- Joins a bevel gearbox to the gear case above it, as the lowest piece of a hand tool's boom.
- Datum: the top of a ball bearing in the gearbox, 22 mm outside. This part must hold down its outer ring.
- Gearbox neck: bored to 25.14 mm, from 0 to 29.5 mm; a permanent joint. An M5 locking screw enters from the front at 17.5 mm.
- Gear case neck: a split clamp for 25.4 mm tube, from 78.5 to 114.5 mm, where another bearing begins. An M4 locating screw enters from the right at 84.5 mm.
- A 12 mm shaft turns inside at 3,000 rpm.
- Load: 150 N from any side, 723 mm above the datum.
- Outdoors in snow and salt; the boom should be light.
- 50,000 a year.

Bending decides the wall. At the gearbox neck's mouth the load has a lever of 694 mm, which makes 104 N m. Drawn 6061-T6 tube, 25.4 mm with a 3 mm wall, is still 25.2 mm outside where it is turned down. Its section modulus there is 1,019 mm³, so the stress is 102 MPa, well under half of the alloy's yield.

The tube is stock size for the clamp, so only the lower 30.5 mm is turned. At 25.2 mm it is 0.06 mm larger than the neck's bore, for a press fit. The first 2 mm taper by 0.3 mm in radius, to start it straight.

The 19.4 mm bore clears the shaft by 3.7 mm all round, while the tube's end still overlaps the 22 mm bearing and holds its outer ring. At 114.5 mm long it fills the space between the two bearings.

A 5.5 mm and a 4.5 mm hole take the screws, so neither joint can turn or pull out.

The part in CadQuery (millimetres):

```python
"""Stub tube."""

import cadquery as cq

MID = (10, 22, 6)
CROSS = (35, 113)
BEVEL_HUB = 24.5
BOX_NECK = 60
BOX_SCREW_Z = 48
CASE_Z = 280
LOWER = dict(bearing=16, locator=52)
TUBE_D = 25.4
STUB_WALL, STUB_FIT = 3, 25.2
STUB_Z, STUB_TOP = CROSS[1] + BEVEL_HUB + MID[2], CASE_Z - LOWER["bearing"] - MID[2]

STUB_HOLE = (5.5, CROSS[1] + BOX_SCREW_Z - STUB_Z)
STUB_LOCK = (4.5, CASE_Z - LOWER["locator"] - STUB_Z)
STUB_FIT_L, STUB_LEAD = CROSS[1] + BOX_NECK + 1 - STUB_Z, (0.3, 2)

fit = STUB_FIT / 2
bore = TUBE_D / 2 - STUB_WALL
length = STUB_TOP - STUB_Z

tube = (
    cq.Workplane("XZ")
    .polyline([
        (bore, 0),
        (fit - STUB_LEAD[0], 0),
        (fit, STUB_LEAD[1]),
        (fit, STUB_FIT_L),
        (TUBE_D / 2, STUB_FIT_L),
        (TUBE_D / 2, length),
        (bore, length),
    ])
    .close()
    .revolve(360, (0, 0), (0, 1))
)

# each hole goes through one wall only
for plane, (d, z) in (("XZ", STUB_HOLE), ("YZ", STUB_LOCK)):
    tube = tube.cut(cq.Workplane(plane).center(0, z).circle(d / 2).extrude(TUBE_D))

result = tube
```
